Under a gantry's carriage, one part carries an air cylinder and the lift round it.

Datum: the cylinder's axis.
- Above: two spacers, 35 mm high. Four M10 x 60 screws at (±92, ±45) pass up through them into a 20 mm threaded plate. Their heads may not stand out below.
- Below: the cylinder, with M8 screws from above on a 56.5 mm square. A 20 mm round valve stands up from its centre.
- Below: the lift's 300 mm square plate, held by M10 screws from below on a 250 mm square. They reach 15 mm in. Two 6 mm dowels at (±62, 0) stand 8 mm out of it.
- One 8 mm pipe and three 4 mm lines rise near (0, 75).
- A valve bracket bolts to an upright face at x = 175, with M8 screws at y = ±50.
- The cylinder pushes up with 1,710 N or pulls down with 1,540 N.
- Six a year; keep the moving mass low.

Four neighbours meet here on different hole patterns, so the part is a flat plate, milled from 6061-T6 to keep the carriage light. It measures 350 x 300 mm: as deep as the lift plate, and wide enough to put its edge at x = 175 for the bracket.

Threads set the 20 mm thickness. The edge takes M8 threads with 6 mm of metal above and below. The M10 heads sink 11 mm into counterbores and still clamp on 9 mm. The lift's screws get their 15 mm.

Strength follows easily. The cylinder's push bends the plate by 55 N m between its screws and the spacers', about 3 MPa across the middle holes.

Those holes are 24 mm for the valve and 32 mm for the pipe and lines. One dowel hole, at 6.03 mm, locates; the other, at 6.3 mm, only stops rotation, so the dowels' spacing need not be exact.

CAD program (OpenSCAD, mm):

```openscad
// Adapter plate.

$fn = 96;

SIDES = [1, -1];
PITCH_M8 = 1.25;
TAP_DRILL_M8 = 6.8;
CLEAR_M8 = 9;
CLEAR_M10 = 11;
COUNTERBORE_M10 = [17.5, 11];  // diameter and depth for ISO 4762 heads
TAP_RUN_OUT = 3;  // pitches of drilled hole under a blind thread
LEAD_IN = 0.5;
DOWEL_SLIP = 6.03;
DOWEL_CLOCK = 6.3;
EDGE_TAP = 16;
SPACER_X = 92;
SPACER_SCREW_Y = 45;
ADAPTER = [350, 300, 20];
VALVE_PLATE_SCREWS = 100;
PLATE_R = 3;
TOP_SCREWS = 250;
RAM_BOLTS = 56.5;
HOSE_HOLE = 32;
HOSE_HOLE_Y = 75;
ELBOW_HOLE = 24;
ADAPTER_DOWEL_X = 62;

eps = 0.01;

module grid(a, b) {
    for (i = SIDES, j = SIDES)
        translate([i * a / 2, j * b / 2, 0])
            children();
}

// Holes go down from z = 0.
module drilled(d, depth, lead_in = 0) {
    translate([0, 0, -depth])
        cylinder(d = d, h = depth + eps);
    if (lead_in > 0)
        translate([0, 0, -lead_in])
            cylinder(r1 = d / 2, r2 = d / 2 + lead_in + eps, h = lead_in + eps);
}

// A blind M8 thread, with its core hole running on below it.
module tapped_m8(depth) {
    drilled(8, depth);
    drilled(TAP_DRILL_M8, ceil(depth + TAP_RUN_OUT * PITCH_M8));
}

module counterbored_m10(depth) {
    drilled(CLEAR_M10, depth);
    drilled(COUNTERBORE_M10[0], COUNTERBORE_M10[1]);
}

module through(d) {
    translate([0, 0, -eps])
        cylinder(d = d, h = ADAPTER[2] + 2 * eps);
}

module blank() {
    linear_extrude(ADAPTER[2])
        offset(r = PLATE_R)
            square([ADAPTER[0] - 2 * PLATE_R, ADAPTER[1] - 2 * PLATE_R], center = true);
}

difference() {
    blank();

    // Spacer screws, with their heads in the underside
    grid(2 * SPACER_X, 2 * SPACER_SCREW_Y)
        mirror([0, 0, 1])
            counterbored_m10(ADAPTER[2] + eps);

    // Dowel holes, led in from the underside
    translate([ADAPTER_DOWEL_X, 0, 0])
        mirror([0, 0, 1])
            drilled(DOWEL_SLIP, ADAPTER[2] + eps, LEAD_IN);
    translate([-ADAPTER_DOWEL_X, 0, 0])
        mirror([0, 0, 1])
            drilled(DOWEL_CLOCK, ADAPTER[2] + eps, LEAD_IN);

    grid(TOP_SCREWS, TOP_SCREWS)
        through(10);
    grid(RAM_BOLTS, RAM_BOLTS)
        through(CLEAR_M8);
    through(ELBOW_HOLE);
    translate([0, HOSE_HOLE_Y, 0])
        through(HOSE_HOLE);

    // Valve plate screws in the +x edge
    for (s = SIDES)
        translate([ADAPTER[0] / 2, s * VALVE_PLATE_SCREWS / 2, ADAPTER[2] / 2])
            rotate([0, 90, 0])
                tapped_m8(EDGE_TAP);
}
```
